In an arm's pivot, a ball bearing sits in a 51.97 mm bore with its outer face 3 mm inside the bore's end. Beyond it a fork plate's inner face stands 4 mm from the bearing's face. This ring fills that gap around a 24.98 mm pin, which has a 2 mm chamfer on each end. Screws at the pin's ends clamp the plate towards the bearing with up to about 20 kN, which has to pass into the inner ring, 33.6 mm in outside diameter. The outer ring begins at 34.1 mm and must turn freely through about 63°. The halls are dusty, and the pin is pushed in blind through the stack. With twelve in each machine, 1,440 are needed a year.

Two jobs set the profile: clamp the inner ring, and close the bore without touching the outer ring. A 33 mm hub, 4 mm long, bears on the inner ring only. The rim is 51.4 mm across and 0.5 mm shorter, so it covers the bearing and still clears the outer ring.

The rim also lies inside the bore with about 0.3 mm of play all round. That holds the ring nearly in line when the pin arrives: its hole can hang about 0.08 mm into the pin's way, and the pin's chamfer lifts it. The 25.4 mm hole then leaves the pin free. The ring stands 1 mm beyond the bore's end, which keeps the fork plate off the turning boss.

At 20 kN the hub's 349 mm² sees 57 MPa, so S235 is enough. It is turned from tube and zinc plated.

The part in build123d (millimetres):

```python
"""Side ring. Its hub bears on the inner ring, and its rim closes the boss.

z = 0 is the face on the fork plate, and z points towards the bearing.
"""

from build123d import *

PIVOT_BEARING = (25, 52, 20.6)  # 3205-2RS: bore, outside diameter and width
SIDE_RING_T = 4
SPACER_D = 33
PILOT_D = 51.4
PILOT_RELIEF = 0.5
PIN_D = PIVOT_BEARING[0]


def turn(z, *steps, mode=Mode.ADD):
    """Revolves a stepped outline about the z axis, from z upward; a step is its diameter and where it ends."""
    corners = [(0, z)]
    for d, end in steps:
        corners += [(d / 2, z), (d / 2, end)]
        z = end
    with BuildSketch(Plane.XZ) as half:
        Polygon(*corners, (0, z), align=None)
    revolve(half.sketch, Axis.Z, mode=mode)


def bore(z, *steps):
    turn(z, *steps, mode=Mode.SUBTRACT)


with BuildPart() as ring:
    turn(0, (PILOT_D, SIDE_RING_T - PILOT_RELIEF), (SPACER_D, SIDE_RING_T))
    bore(0, (PIN_D + 0.4, SIDE_RING_T))

result = ring.part
```
